A small servo drives a robot's forearm roll through a toothed belt, and this plate carries it on a steel bracket. Origin on the motor axis, x towards the driven pulley 53.3 mm away.
- Motor: 40 square, pilot 30, flange 5 thick. Four M3 × 8 screws on a 46 mm circle at 45° come through the flange.
- Bracket: it ends about 11 mm short of the motor axis, on the pulley's side. Two M4 threads at x 26, y ±26.
- A cable grommet, 28 across, surrounds the driven pulley's axis.
- Housing floor: 31 mm from the motor axis, on the side away from the pulley, and 10° out of square to the belt.
- The belt is tensioned by moving the motor about 1.5 mm either way. Peak pull about 65 N.
- 300 a year, in oil mist.

The bracket stops before it reaches the motor axis, so all the fixing has to be on the pulley's side. Two screws are enough for 65 N.

I laser-cut the plate from 3.04 mm mild steel and zinc-plate it. After the 5 mm flange an M3 × 8 screw has 3 mm left, which this thickness just takes as thread, so no nuts are needed. The centre hole is 30.2 mm for the pilot.

The two M4 slots allow 3 mm of travel along the belt, and stand outside the motor's square, where a key reaches them. The outline is wide at the slots and narrows behind the motor, which leaves about 5 mm from its lower corner to the housing's floor even in the farthest position. It ends 35 mm towards the pulley, which leaves 2.8 mm to the grommet even in the nearest position.

CAD program (build123d, mm):

```python
"""J4 motor plate."""

import math
from collections import namedtuple
from build123d import *

X, Y, Z = Vector(1, 0, 0), Vector(0, 1, 0), Vector(0, 0, 1)
RIGHT, LEFT = -1, 1
SIDES = (RIGHT, LEFT)
CLEAR = {3: 3.4, 4: 4.5, 5: 5.5, 6: 6.6, 8: 9, 10: 11, 12: 14}
Bolts = namedtuple("Bolts", "circle count size start", defaults=(0,))
Key = namedtuple("Key", "width length sunk middle")  # DIN 6885 A; a motor comes with its key
Servo = namedtuple("Servo", "name square length pilot bolts shaft reach flange key")
SERVO_40L = Servo("Servo 40L", 40, 102, 30, Bolts(46, 4, 3, 45), 8, 25, 5, Key(3, 14, 1.8, 16.5))


def facing(at, way):
    """The plane at a point that looks along way."""
    return Plane(at, x_dir=Y if abs(way.X) > 0.5 else X - way * way.X, z_dir=way)


def polar(radius, angle):
    return radius * math.cos(math.radians(angle)), radius * math.sin(math.radians(angle))


def ring(bolts, at=(0, 0, 0), way=Z):
    return [facing(at, way).from_local_coords(polar(bolts.circle / 2, bolts.start + k * 360 / bolts.count)) for k in range(bolts.count)]


def outline(circles, inset=0):
    """The face bounded by arcs (u, v, radius) and their tangents, anticlockwise; a negative radius is a hollow."""
    circles = [(Vector(u, v), r - inset) for u, v, r in circles]
    normals = []
    for (a, ra), (b, rb) in zip(circles, circles[1:] + circles[:1]):
        along, lean = (b - a).normalized(), (ra - rb) / (b - a).length
        normals.append(along * lean + along.cross(Z) * math.sqrt(max(round(1 - lean ** 2, 12), 0)))
    rim = []
    for k, (centre, r) in enumerate(circles):
        onward, onward_r = circles[(k + 1) % len(circles)]
        rim.append(Edge.make_tangent_arc(centre + normals[k - 1] * r, Z.cross(normals[k - 1]), centre + normals[k] * r))
        start, end = centre + normals[k] * r, onward + normals[k] * onward_r
        if (end - start).length > 0.001:
            rim.append(Edge.make_line(start, end))
    return Face(Wire(rim))


Blank = namedtuple("Blank", "thickness outline holes windows slots taps", defaults=((), (), (), ()))
SLIDE = 3


def motor_plate(thickness, edge, servo, screws, size):
    return Blank(thickness, edge, [(0, 0, servo.pilot + 0.2)], (), [(x, y, CLEAR[size], 0) for x, y in screws], (ring(servo.bolts), servo.bolts.size))


J4_PLATE_SCREWS = [(26, side * 26) for side in SIDES]
J4_MOTOR_PLATE = motor_plate(3.04, [(28, 26, 7), (22, 26, 7), (-17, 17, 5), (-17, -17, 5), (22, -26, 7), (28, -26, 7)], SERVO_40L, J4_PLATE_SCREWS, 4)


def blank_face(blank):
    with BuildSketch() as sketch:
        if isinstance(blank.outline, list):
            add(outline(blank.outline))
        else:
            Circle(blank.outline / 2)
        for x, y, diameter in blank.holes:
            with Locations((x, y)):
                Circle(diameter / 2, mode=Mode.SUBTRACT)
        for x, y, width, angle in blank.slots:
            with Locations((x, y)):
                SlotCenterToCenter(SLIDE, width, angle, mode=Mode.SUBTRACT)
        for window in blank.windows:
            add(outline(window), mode=Mode.SUBTRACT)
    return sketch.face()


blank = J4_MOTOR_PLATE

with BuildPart() as part:
    extrude(blank_face(blank), blank.thickness, dir=Z)
    if blank.taps:
        with Locations(*blank.taps[0]):
            Hole(blank.taps[1] / 2)

result = part.part
```
